Three joints of a small robot, its neck and both shoulders, each turn on a shaft in two 17 × 26 × 5 mm ball bearings, and this piece holds the bearings to a 2 mm sheet. The sheet has a reamed 25 mm hole on the shaft's axis and 3.4 mm screw holes at (±13, ±13) mm. The first bearing begins 4 mm behind the sheet's outer face; the second is 20 mm further on, with a 15 mm spacer between the outer rings and a flat-wire snap ring for 26 mm bores behind it. The shaft has a 19.5 mm shoulder at the first bearing. Other parts begin 24 mm from the axis. Loads are 1.8 N m of bending and 106 N along the shaft, which pushes the bearings away from the sheet; a gear on the shaft needs its centre distance kept. 150 a year.

Two bearings run well only if their seats are in line, and the hole in the sheet has to set the shaft's place. Both ask for a turned piece, here in aluminium 6061-T6.

One straight bore of 25.99 mm takes both bearings and the spacer. It is cut from one end in a single chucking, together with the ring's groove, so the seats can't be out of line. It stops at a shoulder with a 22 mm hole, which clears the shaft's 19.5 mm.

The snap ring takes the 106 N. The groove is 26.8 mm across and gives it about 33 mm² to bear on, so 3 MPa.

A 24.96 mm spigot, 2 mm long, centres the housing in the sheet. The flange is 44 × 5 mm with four tapped M3 holes, whose edges miss the 31 mm body by 1.4 mm. With a radius of 22 mm it stays inside the 24 allowed.

CAD program (CadQuery, mm):

```python
"""Bearing housing."""

import cadquery as cq

SHEET = 2
BEARING_OD = 26
BEARING_W = 5
BEARING_SPAN = 20
BEARING_SEAT = -SHEET - 2
BEARING_ZS = (BEARING_SEAT - BEARING_W, BEARING_SEAT - BEARING_W - BEARING_SPAN)
GROOVE_W = 1.3
HOUSING_GROOVE_D = 26.8
GROOVE_Z = BEARING_ZS[1] - GROOVE_W
UNIT_END = GROOVE_Z - 2.7
HOUSING_FLANGE_D, HOUSING_FLANGE_T, HOUSING_D, HOUSING_BORE, HOUSING_SPIGOT_D, HOUSING_BOLTS = 44, 5, 31, 22, 25, 26
LEAD_IN = 0.3
SLIP = 0.04

C = LEAD_IN
SPIGOT_R, FLANGE_BACK = (HOUSING_SPIGOT_D - SLIP) / 2, -SHEET - HOUSING_FLANGE_T
HOUSING_BODY = ((HOUSING_D / 2 - C, UNIT_END), (HOUSING_D / 2, UNIT_END + C), (HOUSING_D / 2, FLANGE_BACK), (HOUSING_FLANGE_D / 2 - C, FLANGE_BACK), (HOUSING_FLANGE_D / 2, FLANGE_BACK + C))
HOUSING_FACE = ((HOUSING_FLANGE_D / 2, -SHEET - C), (HOUSING_FLANGE_D / 2 - C, -SHEET), (SPIGOT_R, -SHEET), (SPIGOT_R, -C), (SPIGOT_R - C, 0))
SEAT_D = BEARING_OD - 0.01  # M7 for the 6803's outer rings
HOUSING_INSIDE = ((SEAT_D / 2 + 0.4, UNIT_END), (SEAT_D / 2, UNIT_END + 0.4), (SEAT_D / 2, BEARING_SEAT), (HOUSING_BORE / 2, BEARING_SEAT), (HOUSING_BORE / 2, 0))


def make_bearing_housing():
    groove = cq.Workplane("XY").workplane(offset=GROOVE_Z).circle(HOUSING_GROOVE_D / 2).extrude(GROOVE_W)
    return (
        cq.Workplane("XZ")
        .polyline([*HOUSING_BODY, *HOUSING_FACE, *reversed(HOUSING_INSIDE)])
        .close()
        .revolve(360, (0, 0), (0, 1))
        .cut(groove)
        .copyWorkplane(cq.Workplane("XY"))
        .rarray(HOUSING_BOLTS, HOUSING_BOLTS, 2, 2)
        .hole(3)
    )


result = make_bearing_housing()
```
